- Job: a glowing band, flush in the top of a small wall-mounted cube, lit from below by LEDs on an 11.2 mm circle. It also holds a round sensing disc.
- Datum: centre of the top face, z up.
- Cover: 21.5 mm hole through a 1.5 mm wall; two 1.5 mm studs at (-9.4, 9.4) and (9.4, -9.4), headed over below z = -2.55.
- Disc: 16.1 mm, 1.2 thick, flush, bonded in, with a 14.4 mm foil underneath that a sprung pin must reach.
- Circuit board: top at z = -3.9; screw heads 3.2 across, 1.4 high, at (-7.3, -11.2) and (8.3, 11.2).
- A slider rises to z = -1.65 beyond x = 10.4, within |y| = 5.5.
- Load: a 50 N thumb on the disc, which mustn't hang on the studs.
- 50,000 a year, indoors.

The light has to leave evenly, so the ring is moulded in a diffusing polycarbonate. It is parted and gated on the flange, out of sight.

The band is 21.3 mm across, 0.1 mm clear of the hole a side. A 23 mm flange stops it under the wall, with two ears for the studs; it is cut away toward +x, where the slider comes up. The disc sits in a 16.3 mm counterbore on a ledge with a 14.8 mm opening, which leaves the foil open to the light and the pin.

A thumb would pull on the studs' heads, so four 1.5 mm feet reach down to 0.1 mm above the board. After that gap closes they share the push: 12.5 N on 1.69 mm² at the thin end is 7.4 MPa. They stand on a 20.6 mm circle, turned so that two come down beside the screw heads.

The part in build123d (millimetres):

```python
"""Light ring. Origin: the middle of the top face."""

import math
from build123d import *

BODY = 34.5
WALL = 1.5
POST_SLOPE = math.tan(math.radians(0.75))  # draft of posts and core pins
PLAY = 0.1  # a side, between mouldings
LEAD_IN = 0.3
BOTTOM = 3  # the cube stands on its plate and pad
TOP = BOTTOM + BODY
VAULT_W = 11.6
RING_D, RING_BORE = 21.5, 16.3
RING_H, RING_FIT, FLANGE_D, LEDGE_BORE = 2.55, 0.1, 23, 14.8
STUDS = [(-9.4, 9.4), (9.4, -9.4)]  # heat stakes
STUD_HOLE = 1.75
EAR_D = 3.9
RING_FEET, RING_FOOT_D, RING_FEET_CIRCLE, RING_FEET_TURN = 4, 1.5, 20.6, 55  # turned so that two stand beside the top board's screws
DISC_T = 1.2
GUIDE_X = 10.3  # the chassis wall that the slider runs on
BACK_X = GUIDE_X + PLAY
BOARD_T = 0.8
LOWER_Z = 28
STACK_H = 4
LOWER_TOP = LOWER_Z + BOARD_T
UPPER_Z = LOWER_TOP + STACK_H
UP = (Align.CENTER, Align.CENTER, Align.MIN)
DOWN = (Align.CENTER, Align.CENTER, Align.MAX)


def middle(span):
    return (span[0] + span[1]) / 2


def length(span):
    return span[1] - span[0]


def about(centre, width):
    return centre - width / 2, centre + width / 2


def patch(us, vs, mode=Mode.ADD):
    """A rectangle of the open sketch, by its two spans."""
    with Locations((middle(us), middle(vs))):
        Rectangle(length(us), length(vs), mode=mode)


def drafted_post(at, d, zs, mode=Mode.ADD):
    """A round post or core pin that is d across at zs[0] and narrows toward zs[1]."""
    ends = [d / 2, d / 2 - POST_SLOPE * abs(length(zs))]
    with Locations((*at, min(zs))):
        Cone(*(ends if zs[1] > zs[0] else ends[::-1]), abs(length(zs)), align=UP, mode=mode)


with BuildPart() as ring:
    with BuildSketch(Plane.XY.offset(-RING_H)):
        Circle(FLANGE_D / 2)
        for x, y in STUDS:
            SlotCenterPoint((x / 2, y / 2), (x, y), EAR_D)
        with Locations(*STUDS):
            Circle(STUD_HOLE / 2, mode=Mode.SUBTRACT)
        patch((BACK_X - LEAD_IN, FLANGE_D), about(0, VAULT_W), mode=Mode.SUBTRACT)  # clears the slider
    extrude(amount=RING_H - WALL)
    Cylinder(RING_D / 2 - RING_FIT, WALL, align=DOWN)
    CounterBoreHole(LEDGE_BORE / 2, RING_BORE / 2, DISC_T)
    fillet(ring.edges().filter_by(GeomType.CIRCLE).filter_by(lambda e: math.dist((e.radius, e.arc_center.Z), (RING_BORE / 2, -DISC_T)) < 0.01), LEAD_IN)
    # feet just above the top board: a thumb's push on the disc goes through them, and spares the stakes and the sprung pin
    with PolarLocations(RING_FEET_CIRCLE / 2, RING_FEET, RING_FEET_TURN):
        drafted_post((0, 0), RING_FOOT_D, (-RING_H, UPPER_Z + BOARD_T + PLAY - TOP))

result = ring.part
```
